- Datum: hinge axis of a folding drone arm; x to the rotor, z up from this part's flat outer face.
- It closes the arm from below, clicks it open and folded, houses the motor's lower end and, on the two rear arms, is a landing foot.
- Arm: rim at z 1.0; half-width 11.2 − 0.051x, root radius 8.4, pod radius 13.5 at x 86 and 6.8 at x 74. Bosses 3.2 across end at z 2.15, x 29.5, 60, 95.2, for 1.4 x 4 screws. Hinge tube 9.3 across.
- Body shelf: z −0.2, with conical notches at radius 7.2, 3.0 across, 1.05 deep, flanks 38° from vertical. Hold at least 15 mN m.
- Motor: 8.5 across at x 74, bottom z −11, runs hot; its two leads, 1.0 across, leave the bottom toward the hinge and climb beside the can. Rotor shaft ends at x 86, z −4.9; the arm's bearing tube round it is 7.0 across and ends at z −3.0.
- Ground: z −13.5.
- Lamp lens: 18 x 4.6 at x 44, flush.
- 400,000 a year.

A click without an extra spring means a tongue moulded in the plate, and ABS suits it. The tongue is 7.2 mm wide and 1.75 mm thick, with 18 mm between its root and the bump. That gives 3.6 N/mm. In a notch it stays bent 0.55 mm and presses with 2 N; the 38° flank makes 2 x 1.28 x 7.2 = 18 mN m before friction. Between notches it bends 1.4 mm, a strain of 1.1%. The slits end in 1.5 mm radii so that cracks don't start there.

Below the motor the plate drops into a cup that reaches the ground. Two side windows let the propeller's wash cool the can, four ribs steady its lower end, and a rib 0.2 mm below keeps it from being pushed out. A shallower sump covers the shaft's end.

Sockets round the arm's bosses at x 29.5 and 60 make cover and arm bend together; the boss at x 95.2 only stands on a flat seat. Away from the tongue and its root the plate is 1.0 mm.

CAD program (CadQuery, mm):

```python
"""Arm cover."""

import math
import cadquery as cq

ARM_L = 86
REAR_Z = 13.5
THIN = 1.0
DRAFT = 0.012  # 0.7 degrees
SMALL_CLEAR = 1.6
SMALL_SINK = 3.0
SMALL_BOSS = 3.2
ROOT_W, ARM_TAPER = 11.2, 0.051
ROOT_R, ROOT_FLANK = 8.4, 3.3  # round root, and the shoulders that meet the stops
POD_R, LOBE_R, POD_BLEND = 13.5, 6.8, 10
MOUNT_Z = 10
UNDER = 0.2
TUBE_R = 4.65
TONGUE_ROOT = 25.2
TONGUE_W = 7.2
TONGUE_T = 1.75
RELIEF_X, RELIEF_R, TONGUE_PAD = TONGUE_ROOT - 0.9, 1.5, (8.5, 16.6)  # round ends of the tongue's slits, in a thick pad
BUMP_AT, BUMP_LEAN, NOTCH_TIP, NOTCH_H = 7.2, 0.78, 1.4, 1.05
BUMP_SEAT, BUMP_PRELOAD = 0.85, 0.55  # how deep the bump sits on the notch's flanks, and how far that bends the tongue: 2 N
BUMP_TIP, BUMP_H = NOTCH_TIP + 2 * BUMP_LEAN * (NOTCH_H - BUMP_SEAT), UNDER + BUMP_SEAT + BUMP_PRELOAD
COVER_SCREWS, POD_SCREW, COVER_SEAT, WEB_Z = (29.5, 60), ARM_L + 9.2, 1.15, 3.5
LENS_AT = 44
LENS_L = 18
LENS_W = 4.6
SUMP_R, SUMP_Z, CUP_R, CUP_NOSE, CUP_NOSE_R = 6.7, -6.4, 5.7, 4.9, 2.7
CUP_WINDOW, CUP_RIB_Z, CUP_RIB_ANGLES = 4.4, -8.6, (38, 142)  # windows that bare the motor to the wash, and ribs that steady its lower end
MODULE = 0.3
PINION_TEETH = 11
GEAR_TEETH = 69
CENTRES = MODULE * (PINION_TEETH + GEAR_TEETH) / 2
MOTOR_X, MOTOR_Z = ARM_L - CENTRES, MOUNT_Z - THIN
MOTOR_D = 8.5
MOTOR_L = 20


def polar(radius, angle, about=(0, 0)):
    return about[0] + radius * math.cos(math.radians(angle)), about[1] + radius * math.sin(math.radians(angle))


def inset(corners, by):
    """An anticlockwise outline (x, y, radius) moved inward, by one amount or by one for each edge."""
    count = len(corners)
    by = by if isinstance(by, list) else [by] * count
    moved = []
    for i, corner in enumerate(corners):
        before, here, after = (cq.Vector(*corners[(i + k) % count][:2]) for k in (-1, 0, 1))
        a, b = (here - before).normalized(), (after - here).normalized()
        turn = a.cross(b).z
        point = here + (b * by[i - 1] - a * by[i]) * (1 / turn)
        radius = [max(corner[2] - math.copysign(1, turn) * min(by[i - 1], by[i]), 0.3)] if len(corner) > 2 else []
        moved.append((point.x, point.y, *radius))
    return moved


def outline(corners):
    """The wire round corners (x, y) or (x, y, radius)."""
    runs = []
    for i, corner in enumerate(corners):
        before, here, after = (cq.Vector(*corners[(i + k) % len(corners)][:2]) for k in (-1, 0, 1))
        a, b = (here - before).normalized(), (after - here).normalized()
        reach = corner[2] * math.tan(a.getAngle(b) / 2) if len(corner) > 2 else 0
        runs.append((here - a * reach, a, here + b * reach))
    edges = []
    for (start, way, end), (following, _, _) in zip(runs, runs[1:] + runs[:1]):
        if (end - start).Length > 1e-6:
            edges.append(cq.Edge.makeTangentArc(start, way, end))
        if (following - end).Length > 1e-6:
            edges.append(cq.Edge.makeLine(end, following))
    return cq.Wire.assembleEdges(edges)


def oblong(x, y, width, length, radius=None):
    return [(x + i * width / 2, y + j * length / 2, *([radius] if radius else [])) for i, j in ((-1, -1), (1, -1), (1, 1), (-1, 1))]


def drop(x0, r0, x1, r1):
    """Corners of the outline round a small circle at x0 and a larger one at x1."""
    apex = x0 - r0 * (x1 - x0) / (r1 - r0)
    half = (x1 + r1 - apex) * math.tan(math.asin((r1 - r0) / (x1 - x0)))
    return [(apex, 0, r0), (x1 + r1, -half, r1), (x1 + r1, half, r1)]


def stack(corners, *levels):
    """A solid with straight flanks through one outline at several (height, inset) levels."""
    wires = [outline(inset(corners, by)).moved(cq.Location((0, 0, z))) for z, by in levels]
    return cq.Workplane(obj=cq.Solid.makeLoft(wires, True))


def drafted(corners, root, tip):
    """A pad, rib or pocket that narrows from the height of its root to that of its tip."""
    return stack(corners, (root, 0), (tip, DRAFT * abs(tip - root)))


def rib(a, b, root, tip, thickness=THIN):
    """A rib from a to b, that thick at its tip."""
    a, b = cq.Vector(*a), cq.Vector(*b)
    across = (b - a).normalized().cross(cq.Vector(0, 0, 1)) * (thickness / 2 + DRAFT * abs(tip - root))
    return drafted([(p.x, p.y) for p in (a + across, b + across, b - across, a - across)], root, tip)


def pin(at, diameter, tip, root, draft=DRAFT):
    """A round boss with that diameter at its tip, which widens toward its root."""
    length = abs(root - tip)
    cone = cq.Solid.makeCone(diameter / 2, diameter / 2 + draft * length, length, cq.Vector(*at, tip), cq.Vector(0, 0, root - tip))
    return cq.Workplane(obj=cone)


def bores(points, diameter, z0, z1):
    return cq.Workplane("XY", origin=(0, 0, z0)).pushPoints(points).circle(diameter / 2).extrude(z1 - z0)


def arm_width(s):
    return ROOT_W - ARM_TAPER * s


BEAM = [(ROOT_FLANK, -arm_width(ROOT_FLANK), 0.6), (ARM_L - 6, -arm_width(ARM_L - 6)), (ARM_L - 6, arm_width(ARM_L - 6)), (ROOT_FLANK, arm_width(ROOT_FLANK), 0.6)]


def pod_outline():
    """The round pod and the motor's lobe, with a hollow blend on each side."""
    a, b = POD_R + POD_BLEND, LOBE_R + POD_BLEND
    back = (CENTRES ** 2 + a ** 2 - b ** 2) / (2 * CENTRES)
    pod, lobe = cq.Vector(ARM_L, 0), cq.Vector(MOTOR_X, 0)
    blends = [cq.Vector(ARM_L - back, side * math.sqrt(a ** 2 - back ** 2)) for side in (-1, 1)]
    on_pod = [pod + (blend - pod).normalized() * POD_R for blend in blends]
    on_lobe = [lobe + (blend - lobe).normalized() * LOBE_R for blend in blends]
    hollow = [blend + ((p + q) * 0.5 - blend).normalized() * POD_BLEND for blend, p, q in zip(blends, on_pod, on_lobe)]
    return (
        cq.Workplane("XY")
        .moveTo(on_pod[0].x, on_pod[0].y)
        .threePointArc((ARM_L + POD_R, 0), on_pod[1])
        .threePointArc(hollow[1], on_lobe[1])
        .threePointArc((MOTOR_X - LOBE_R, 0), on_lobe[0])
        .threePointArc(hollow[0], on_pod[0])
        .close()
    )


def sump_body(wall=0.0):
    """The sump under the bearings, and the motor's cup, which is the landing foot."""
    sump = oblong((MOTOR_X + ARM_L - 0.6) / 2, 0, CENTRES - 0.6 + 2 * SUMP_R, 2 * SUMP_R, SUMP_R)
    cup = drop(MOTOR_X - CUP_NOSE, CUP_NOSE_R, MOTOR_X, CUP_R)
    top, edge = THIN if wall else 0.1, 0.9 - wall / 2
    return stack(sump, (top, wall), (SUMP_Z + wall + edge, wall + 0.4), (SUMP_Z + wall, wall + 0.4 + edge)).union(
        stack(cup, (top, wall), (-REAR_Z + wall + edge, wall + 0.2), (-REAR_Z + wall, wall + 0.2 + edge))
    )


def cup_windows():
    """One on each side of the motor, from the cup's floor up to the cover's plate."""
    window = stack(oblong(MOTOR_X, SUMP_R + 0.5, CUP_WINDOW, 4), (-REAR_Z - 1, [-2.4, -0.7, -0.3, -0.7]), (0, 0))
    return [window, window.mirror("XZ")]


def cup_ribs():
    r, floor = MOTOR_D / 2, THIN - REAR_Z - 0.1
    ring = (
        cq.Workplane("XZ", origin=(MOTOR_X, 0, 0))
        .polyline([(r, floor), (CUP_R - 0.7, floor), (CUP_R - 0.7, CUP_RIB_Z + 1.2), (r + 0.6, CUP_RIB_Z + 1.2), (r + 0.05, CUP_RIB_Z)])
        .close()
        .revolve(360, (0, 0, 0), (0, 1, 0))
    )
    return [ring.intersect(rib((MOTOR_X, 0), polar(CUP_R, side * angle, (MOTOR_X, 0)), floor - 0.1, 0, 0.8)) for angle in CUP_RIB_ANGLES for side in (1, -1)]


def tongue_slits():
    """The slits beside the tongue, each with a round end."""
    inner, outer = TONGUE_W / 2, TONGUE_W / 2 + 1
    slit = (
        cq.Workplane("XY")
        .moveTo(0, inner)
        .lineTo(RELIEF_X, inner)
        .threePointArc((RELIEF_X + RELIEF_R, inner + RELIEF_R), (RELIEF_X - math.sqrt(RELIEF_R ** 2 - (RELIEF_R - 1) ** 2), outer))
        .lineTo(0, outer)
        .close()
        .extrude(TONGUE_T)
    )
    return [slit, slit.mirror("XZ")]


def make_arm_cover():
    """Its sockets take the arm's two inner bosses, so that cover and arm bend as one box; the outer boss has a flat seat."""
    screws, boss_z = [(s, 0) for s in (*COVER_SCREWS, POD_SCREW)], COVER_SEAT + THIN
    cover = (
        cq.Workplane("XY")
        .circle(ROOT_R)
        .extrude(THIN)
        .union(cq.Workplane(obj=outline(BEAM)).toPending().extrude(THIN))
        .union(pod_outline().extrude(THIN))
        .union(sump_body())
    )

    # the tongue and its root are thicker
    tongue = cq.Workplane("XY", origin=(0, 0, THIN)).box(COVER_SCREWS[0], TONGUE_W, TONGUE_T - THIN, centered=(False, True, False))
    pad = cq.Workplane("XY", origin=(COVER_SCREWS[0] - TONGUE_PAD[0], 0, THIN)).box(*TONGUE_PAD, TONGUE_T - THIN, centered=(False, True, False))
    cover = cover.union(tongue.union(pad))

    for at, top in zip(screws, (WEB_Z - 0.2, WEB_Z - 0.2, boss_z)):
        cover = cover.union(pin(at, SMALL_BOSS + 2 * THIN + 0.1, top, THIN))
    for side in (1, -1):
        cover = cover.union(rib(*((s, side * (arm_width(s) - 1.65)) for s in (7, 64)), THIN, THIN + 1.2))

    cover = cover.cut(sump_body(THIN))
    cover = cover.union(rib((MOTOR_X + 1.5, 0), (MOTOR_X + CUP_R - 0.8, 0), -REAR_Z + THIN - 0.1, MOTOR_Z - MOTOR_L - 0.2))  # keeps the motor up
    for cup_rib in cup_ribs():
        cover = cover.union(cup_rib)

    cover = (
        cover.cut(bores(screws, SMALL_SINK, 0, COVER_SEAT))
        .cut(bores(screws, SMALL_CLEAR, 0, boss_z))
        .cut(bores(screws, SMALL_BOSS + 0.25, boss_z, WEB_Z))
    )

    # air for the motor
    for window in cup_windows():
        cover = cover.cut(window)
    cover = cover.cut(bores([(ARM_L, 3.2), (ARM_L, -3.2)], 2.2, SUMP_Z, SUMP_Z + THIN))

    for slit in tongue_slits():
        cover = cover.cut(slit)
    cover = cover.cut(bores([(0, 0)], 2 * (TUBE_R + 0.1), 0, TONGUE_T))
    cover = cover.cut(cq.Workplane("XY").center(LENS_AT, 0).slot2D(LENS_L + 0.2, LENS_W + 0.2).extrude(TONGUE_T))

    return cover.union(pin((BUMP_AT, 0), BUMP_TIP, -BUMP_H, 0, BUMP_LEAN))  # as moulded: it reaches into its notch's flanks by the preload


result = make_arm_cover()
```
